Please design the cover for a drone's flight controller. The pilot must see the lamp on the board, hear its beeper and reach its plugs with the cover on.

The datum is the middle of the board's top face, y to the nose. A tray 32 × 50 mm outside, with 3 mm corners and 1.5 mm walls, meets the cover in that plane. Two 2.2 mm thread-forming screws come up through the board at (−10, 19) and (10, −9) and reach 6.5 mm above it. The cover must also hold the board down there.

At the rear, a pin header 20.3 mm wide and 7.6 mm high takes a row of plugs that leave straight backward. A four-way JST SH plug enters from the right at y = −0.5. The beeper is at (8.3, 16.3). Expect knocks in crashes; 2,000 a year.

The lamp calls for a clear part and the crashes for a tough one, so it is moulded in polycarbonate.

The cover continues the tray's outline and is 11 mm high with 1.5 mm walls. The 9.5 mm inside clears the header by 1.9 mm. The walls draft 1° and the top edge is rounded 2 mm.

Two posts, 4.6 mm across at the tip, reach down to the board and clamp it. Their holes taper from 1.9 to 1.7 mm and are deeper than the 6.5 mm that the screws reach.

Both plug openings are notches in the rim, so the mould needs no slides. The rear one is 22 mm wide and 8.3 mm high, the side one 7 × 3.6 mm. Their sides lean 4°, because the two mould halves shut against each other there and would scrape on upright faces. A 3 mm hole lets the beeper out.

CAD program (build123d, mm):

```python
"""Controller lid."""

import math
from build123d import *

DRAFT = 1
SHUT_OFF = 4  # the lean of faces on which a mould's halves shut
FC_W = 32
FC_L = 50
FC_H = 16
FC_R = 3
FC_WALL = 1.5
FC_SEAM = 5
FC_SCREWS = [(-10, 19), (10, -9)]
FC_PORT = (22, 8.3)
FC_SERIAL_PORT, FC_SERIAL_Y = (7, 3.6), -0.5  # for a four-way JST SH plug
FC_BEEPER_AT = (8.3, 16.3)
BOSS_DRAFT = 0.7
SOUND_HOLE_D = 3


def tan(angle):
    return math.tan(math.radians(angle))


def turned(profile):
    """A solid of revolution about z from its (radius, z) corners."""
    with BuildPart() as solid:
        with BuildSketch(Plane.XZ):
            Polygon(*profile, align=None)
        revolve(axis=Axis.Z)
    return solid.part


def post(d, z0, z1, draft=BOSS_DRAFT):
    """A moulded post or core pin: d across at its tip z1, and growing toward its root z0."""
    return turned([(0, z0), (d / 2 + abs(z1 - z0) * tan(draft), z0), (d / 2, z1), (0, z1)])


def fc_shell(height, inset):
    """The controller's tray or lid as a solid, from the seam at z = 0 to its floor at z = height."""
    with BuildPart() as shell:
        with BuildSketch():
            RectangleRounded(FC_W - 2 * inset, FC_L - 2 * inset, FC_R - inset)
        extrude(amount=height - math.copysign(inset, height), taper=DRAFT)
        fillet(shell.faces().sort_by(Axis.Z)[-1 if height > 0 else 0].edges(), 2 - inset)
    return shell.part


def fc_ports():
    """Notches in the lid's rim: behind for the servo plugs, and on the right for the lead that tunes and updates the controller."""
    with BuildPart() as ports:
        for (w, h), wall in ((FC_PORT, Pos(0, (FC_WALL - FC_L) / 2)), (FC_SERIAL_PORT, Pos((FC_W - FC_WALL) / 2, FC_SERIAL_Y) * Rot(0, 0, 90))):
            with BuildSketch(Plane.XY.offset(h)):
                with Locations(wall):
                    Rectangle(w, FC_WALL + 2)
            extrude(amount=-h - 1, taper=-SHUT_OFF)
    return ports.part


height = FC_H - FC_SEAM
with BuildPart() as lid:
    add(fc_shell(height, 0))
    add(fc_shell(height, FC_WALL), mode=Mode.SUBTRACT)
    with Locations(*FC_SCREWS):
        add(post(4.6, height - 1, 0))
        add(post(1.7, 0, height - FC_WALL, 0.6), mode=Mode.SUBTRACT)
    add(fc_ports(), mode=Mode.SUBTRACT)
    with Locations(FC_BEEPER_AT):
        Hole(SOUND_HOLE_D / 2)

result = lid.part
```
